Design the cup that holds a pipette controller upright by its grip. The unit weighs 208 g, and its weight acts ahead of the grip's foot, so it wants to tip forward. It is lifted out along the grip's 15 degree forward rake.

Datum: x rearward from the nose axis, z up from the bench. The grip's foot rests at z = 22.5. Before its edge is rounded to 3 mm, it runs from x = 88.7 to 132.8 and is 29 mm wide. Its front is at x = 84.8 at z = 36.5. A ridge on its back stands at x = 130.9, z = 32.5. The foot has openings at x = 99, 109.5 and 120 that must not sit in liquid.

The stand's seat is at z = 20.5 at x = 98.5 and falls 0.6 degrees rearward. It has 6 mm holes at x = 102 and 124, through bosses that reach down to z = 12.5. Under it lie two 3 mm ballast plates, top at z = 12.5, with 3.3 mm holes on the same axes. The cup must hold them up. We build 20,000 a year.

Tipping forward means the grip presses on the cup's front and its heel tries to rise. The front wall follows the grip with 0.1 mm of play. At the back a 2 mm wide rib leans 9 degrees over the heel and passes the ridge with about 0.1 mm. Since the grip leaves at 15 degrees, the ridge moves away from the rib as the unit is lifted.

The cup is moulded in ABS with 1.7 mm walls, open along the pull. The rib's overhang would need a slide, but a blade rising through the drain forms it.

That drain is 8 mm wide, through the foot of the rear wall. A 10 mm gutter runs to it from x = 94, under all three openings, and falls with the seat.

Two lugs go down through the seat's holes and stop 0.2 mm above the plates. Screws of 2.9 × 13 mm pass 6 mm of steel and bite about 6.8 mm into them, clamping the seat.

CAD program (build123d, mm):

```python
"""Stand cup. A gutter under the three openings in the grip's foot leads to a drain through the foot of the rear wall. The heel rib is moulded through that drain."""

import math
from build123d import *

UP = (Align.CENTER, Align.CENTER, Align.MIN)
DRAFT = 0.6
SLOPE = math.tan(math.radians(DRAFT))
WALL = 2
BASE_Z = 22.5
BELLY_Z = 139
HOUSING = [(0, BELLY_Z, 0, 172, 19, 4, 6, 2.05),
           (14, BELLY_Z, 14, 172, 19, 4.5, 6, 2.05),
           (28, 138.5, 31, 171.5, 18.9, 5, 5.5, 2.1),
           (39, 137, 49, 171, 18.6, 6, 5, 2.3),
           (47, 134.5, 68, 170, 18.3, 7, 5, 2.7),
           (52, 131.5, 85, 165, 18, 9, 4.5, 3.2),
           (56, 127.5, 100, 154.5, 17.7, 11, 4.2, 3.8),
           (59, 123.5, 112, 142, 17.3, 14, 4, 4.6),
           (61, 120.5, 120, 130, 17, 17, 3.8, 5.5),
           (62.5, 118, 118.5, 123, 16.7, 19, 3.6, 5.2),
           (63.5, 115.5, 112.5, 119, 16.3, 20, 3.5, 4),
           (64.5, 112, 109, 113.5, 15.8, 21, 3.4, 2.9),
           (66, 106, 109, 106, 15.4, 22, 3.3, 2.5),
           (68.2, 97, 112.2, 97, 15.2, 23, 3.2, 2.4),
           (72, 83, 116.8, 83, 15.1, 24, 3, 2.4),
           (76, 68.5, 120.9, 68.5, 15.1, 24, 2.9, 2.4),
           (80.4, 52.5, 125.2, 52.5, 15, 24, 2.8, 2.4),
           (84.8, 36.5, 129.3, 36.5, 14.8, 24, 2.7, 2.4),
           (89.4, 20, 133.5, 20, 14.5, 24, 2.6, 2.4)]
GRIP = [(row[1], *row) for row in HOUSING[:-8:-1]]  # the grip's level sections, by height
JAW_TIP = 96.5
SHELF_Z = BASE_Z - WALL
CUP_REAR, CUP_WIDEST, CUP_HALF, CUP_WALL = 134.7, 110, 17.1, 1.7
CUP_EDGE = [(76, 35), (84, 37), (90, 39.7), (93.5, 42.7), (98.5, 51)]
HEEL_X, HEEL_RIB_LEAN, HEEL_RIB_TOP, HEEL_RIB_W = 132.6, 9, 38, 2  # the rib over the grip's heel; x at the cup's floor
GUTTER_X, GUTTER_W, GUTTER_FLOOR, DRAIN_X = 94, 10, 1.2, 128.5
SEAT_PLANE = Plane((JAW_TIP + 2, 0, SHELF_Z), (1, 0, -SLOPE), (SLOPE, 0, 1))  # under the cup; it sheds spills toward the rear
WEIGHT_X = 113
WEIGHT_TOP = 12.5
CUP_BOSS_D = 5.8
CUP_BOSS_PITCH = 22
CUP_SCREW_D = 2.9
CUP_BOSSES = [(WEIGHT_X + s * CUP_BOSS_PITCH / 2, 0, WEIGHT_TOP) for s in (-1, 1)]


def look_up(table, x):
    """The row at x in a table, between its neighbours."""
    a, b = next((pair for pair in zip(table, table[1:]) if x <= pair[1][0]), table[-2:])
    return [p + (q - p) * (x - a[0]) / (b[0] - a[0]) for p, q in zip(a[1:], b[1:])]


def curve(poles):
    return Edge.make_bspline(poles, [0] * 3 + list(range(len(poles) - 2)) + [len(poles) - 3] * 3, 3)


def flank(length, half, crest, full_a, full_b, past=0.0, lean=0.0):
    """Poles of half an oval: fullness 2 is an ellipse, 6 nearly square."""
    def quarter(depth, full):
        rise = [(depth * (1 - math.cos(t) ** (2 / full)), half * math.sin(t) ** (2 / full)) for t in map(math.radians, (8, 25, 45, 65, 82))]
        return [(u + lean * v * (1 - u / depth), v) for u, v in [(0, -past), (0, 0.4 * rise[0][1]), *rise]]
    return [*quarter(crest, full_a), (crest, half), *[(length - u, v) for u, v in quarter(length - crest, full_b)[::-1]]]


def oval(outline, z=lambda x: 0, inset=lambda x: 0):
    """A closed outline of the cup, at a height and drawn in by an inset that may change along it."""
    side = [Vector(outline[0] + u, v) for u, v in flank(outline[1] - outline[0], *outline[2:])]
    ring = side + [Vector(p.X, -p.Y) for p in side[-2:0:-1]]
    inward = [(ring[(k + 1) % len(ring)] - ring[k - 1]).normalized().rotate(Axis.Z, -90) for k in range(len(ring))]
    poles = [p + n * inset(p.X) + Vector(0, 0, z(p.X)) for p, n in zip(ring, inward)]
    return Wire([curve(poles + poles[:1])])


def cup_form(inset, z0, z1):
    """The cup follows the grip in front and stands upright behind."""
    def level(z):
        front = look_up(GRIP, z)[0] - CUP_WALL - 0.1
        shrink = 1.5 * SLOPE * (CUP_EDGE[-1][1] - z)
        return oval((front, CUP_REAR - shrink, CUP_HALF - shrink, CUP_WIDEST - front, 3.1, 2.6), lambda x: z, lambda x: inset)
    return Solid.make_loft([level(z0), level(z1)], ruled=True)


def over_cup():
    top = CUP_EDGE[-1]
    with BuildPart() as tool:
        with BuildSketch(Plane.XZ):
            with BuildLine():
                Spline(*CUP_EDGE)
                Polyline(top, (140, top[1]), (140, 70), (CUP_EDGE[0][0], 70), CUP_EDGE[0])
            make_face()
        extrude(amount=30, both=True)
    return tool.part


def heel_x(z):
    """The heel rib's face. It leans over the heel, so that the hand unit leaves the cup only along its rake."""
    return HEEL_X - (z - BASE_Z) * math.tan(math.radians(HEEL_RIB_LEAN))


wall, top = CUP_REAR - CUP_WALL / 2 - 0.4, HEEL_RIB_TOP
with BuildPart() as drain:
    with BuildSketch(SEAT_PLANE.offset(GUTTER_FLOOR)):
        SlotCenterPoint((DRAIN_X - JAW_TIP - 17, 0), (GUTTER_X - JAW_TIP - 2 + GUTTER_W / 2, 0), GUTTER_W)
    extrude(amount=2)
    with Locations((DRAIN_X, 0, BASE_Z + 0.5)):
        Box(10, GUTTER_W - 2, 4, align=(Align.MIN, Align.CENTER, Align.MAX))
tools = [cup_form(CUP_WALL, BASE_Z, 56), over_cup(), drain.part]
with BuildPart() as cup:
    add(cup_form(0, SHELF_Z - 1, 55))
    split(bisect_by=SEAT_PLANE)
    for tool in tools:
        add(tool, mode=Mode.SUBTRACT)
    with BuildSketch(Plane.XZ):
        Polygon((heel_x(BASE_Z + 1), BASE_Z + 1), (wall, BASE_Z + 1), (wall, top + 7), (heel_x(top), top), align=None)
    extrude(amount=HEEL_RIB_W / 2, both=True)
    with Locations(*[(x, y, z + 0.2) for x, y, z in CUP_BOSSES]):  # short of the weights, so that the screws clamp the shelf
        Cone(CUP_BOSS_D / 2 - 0.2, CUP_BOSS_D / 2, 8.4, align=UP)
        Cone(0.41 * CUP_SCREW_D, 0.37 * CUP_SCREW_D, 7.5, align=UP, mode=Mode.SUBTRACT)

result = cup.part
```
